A 150 kg battery in a steel case, 770 long, is rolled sideways into a truck. Two of these, one above the other, steer it along the front wall of its bay. Datum: x from the wall's face toward the battery, y along the way in, 0 at the bay's middle, entry from negative y.
- The guiding face must stand at x = 14. The welded wall may be up to 2 off either way; shims behind the guide will take that up.
- The wall has M8 threads at y = -270, 0 and 270.
- The bay is 784 long inside.
- The battery may arrive up to 8 mm too close to the wall and must be led in, not caught. Nothing may stand out of the guiding face.
- Hardest braking, at most 3 m/s² with the truck empty, presses the battery on the guides with up to 450 N.
- 240 a year.

The force is small, so the guide is mostly a matter of fit and wear. A flat bar of S235, 30 x 10 and zinc plated, does the work. Ten millimetres of the 14 go to the bar and a nominal 4 to shims, which can then range from 2 to 6 as the wall requires.

It is 770 mm long, the same as the battery, so the case is guided over its whole length and the bar still fits the bay with 7 mm at each end.

At the entry end the bar is sawn to a 30° mitre through its full thickness. That makes a ramp 17 mm long and 10 mm deep, enough for a battery that arrives 8 mm off, and it costs one saw cut.

The three screws are countersunk M8. Their heads sink below the sliding face, and about 5 mm of bar remain under the cone.

CAD program (build123d, mm):

```python
"""Battery guide. Here x = 0 is the middle of the bar's thickness, 9 from the wall's face; the guiding face is at x = 5."""

from functools import cache
from math import radians, tan
from build123d import *

UP = (0, 0, 1)
REAR = (1, 0, 0)
CLEAR = {3: 3.4, 4: 4.5, 5: 5.5, 6: 6.6, 8: 9, 10: 11, 12: 13.5, 16: 17.5}


def spot(x, y, z, way=UP):
    """A place whose z axis points out of the work."""
    return Location(Plane((x, y, z), z_dir=way))


GUIDE = (10, 770, 30)
GUIDE_RAMP = 30
GUIDE_PITCH = 270
GUIDE_SCREWS = [spot(GUIDE[0] / 2, k * GUIDE_PITCH, 0, REAR) for k in (-1, 0, 1)]


def outline(points):
    """A polygon; a third number rounds that corner."""
    with BuildSketch() as sketch:
        Polygon(*[p[:2] for p in points], align=None)
        for x, y, *radius in points:
            if radius and radius[0]:
                fillet(sketch.vertices().sort_by_distance((x, y, 0))[0], radius[0])
    return sketch.sketch


def rod(diameter, z0, z1, places=(Location(),), mode=Mode.ADD):
    with Locations(*[place * Pos(0, 0, (z0 + z1) / 2) for place in places]):
        Cylinder(diameter / 2, abs(z1 - z0), mode=mode)


def holes(places, diameter, depth, start=0):
    """Holes from start to start + depth under each place."""
    rod(diameter, -start, -start - depth, places, Mode.SUBTRACT)


def countersunk(places, thread, depth):
    holes(places, CLEAR[thread], depth)
    head = 2.24 * thread + 0.2
    with Locations(*[place * Pos(0, 0, -head / 4) for place in places]):
        Cone(0, head / 2, head / 2, mode=Mode.SUBTRACT)


@cache
def make_battery_guide():
    thickness, length, height = GUIDE
    end, ramp = length / 2, thickness / tan(radians(GUIDE_RAMP))
    with BuildPart() as guide:
        extrude(outline([(-thickness / 2, -end), (thickness / 2, ramp - end), (thickness / 2, end), (-thickness / 2, end)]), height / 2, both=True)
        countersunk(GUIDE_SCREWS, 8, thickness)
    return guide.part


result = make_battery_guide()
```
